An echo sounder hangs under a survey boat on a leg that swings fore and aft. Design the member between the leg's pivot head and the sounder's holder. Distances count down from the pivot with the leg lowered.

- Head: socket of 25.2 mm bore, 30 mm deep, floor at 33 mm, M4 bolt at 49 mm.
- Holder: the same bore and depth, floor at 253 mm, M4 bolt at 237 mm. Both bolts lie athwartships.
- The sounder's 3.5 mm cable comes up inside and leaves to port at 83 mm, through a rubber grommet made for an 11 mm hole.
- The pivot slips at 10 N m, so a blow from ahead on the sounder's face, at 327 mm, reaches 31 N. A stop in the hanger keeps the lowered leg from swinging forward, so under a blow from astern nothing slips.
- Partly under water, fresh or salt. One per boat, 50 boats a year.

Two round sockets and an inside cable call for a tube. I use 25 x 1.5 mm 6061-T6, sawn to 220 mm so that it stands on both socket floors, then drilled in a jig and anodised.

Going ahead, the slipping pivot limits the load. Where the tube leaves the head, 31 N × 0.264 m gives 8 N m, or 13 MPa.

Going astern, the leg stands against its stop, and nothing limits a blow. With a section modulus of 614 mm³ and a yield strength of 240 MPa, the tube bends for good at 147 N m, or about 560 N on the sounder's face. So the leg must be swung up before the boat backs in shallow water.

The cable port is 11 mm across, in the port wall only, 50 mm from the upper end. That is 20 mm below the mouth of the head's socket, so the grommet has room. Drag and grounding bend the leg fore and aft, while port and bolt holes lie at its sides, near the neutral axis. They therefore cost little strength.

The 4.2 mm bolt holes are 16 mm from each end and parallel, so the transducer cannot turn against the pivot.

The model, in build123d:

```python
"""Leg tube. z = 0 is its upper end, 33 mm below the pivot; z runs down the lowered leg, and y points to port."""

import math
from collections import namedtuple
from build123d import *

UP = (Align.CENTER, Align.CENTER, Align.MIN)
TUBE_D, TUBE_WALL = 25, 1.5  # aluminium
BOLT_IN, BOLT_HOLE = 16, 4.2  # from a tube's end to its cross bolt; the close hole clocks the tube
CABLE_PORT = 11
CRUSH_HOLE = 6.2
LEG_L, LEG_PORT = 220, 50  # lowered, the transducer's face is 97 under the keels and 135 under water


def sin(angle):
    return math.sin(math.radians(angle))


def cos(angle):
    return math.cos(math.radians(angle))


def frame(origin, z, x=None):
    """A place whose z axis, and x axis if it matters, point as given."""
    return (Plane(origin, x_dir=x, z_dir=z) if x else Plane(origin, z_dir=z)).location


Tube = namedtuple("Tube", "length holes sleeves ports")


def drilled(length, *bolts, sleeves=(), ports=()):
    return Tube(length, [*bolts, *((z, 90) for z in sleeves)], sleeves, ports)


def between(length, first, last, *bolts, **more):
    """With a cross bolt at each end, at these angles."""
    return drilled(length, (BOLT_IN, first), (length - BOLT_IN, last), *bolts, **more)


LEG_TUBE = between(LEG_L, 90, 90, ports=[(LEG_PORT, 90)])
tube = LEG_TUBE

with BuildPart() as piece:
    with BuildSketch():
        Circle(TUBE_D / 2)
        Circle(TUBE_D / 2 - TUBE_WALL, mode=Mode.SUBTRACT)
    extrude(amount=tube.length)
    for z, angle in tube.holes:
        with Locations(frame((0, 0, z), (cos(angle), sin(angle), 0))):
            Cylinder(BOLT_HOLE / 2, 2 * TUBE_D, mode=Mode.SUBTRACT)
    for z in tube.sleeves:
        with Locations(frame((0, TUBE_WALL - TUBE_D / 2, z), (0, 1, 0))):
            Cylinder(CRUSH_HOLE / 2, TUBE_D, align=UP, mode=Mode.SUBTRACT)
    for z, angle in tube.ports:
        with Locations(frame((0, 0, z), (cos(angle), sin(angle), 0))):
            Cylinder(CABLE_PORT / 2, TUBE_D, align=UP, mode=Mode.SUBTRACT)

result = piece.part
```
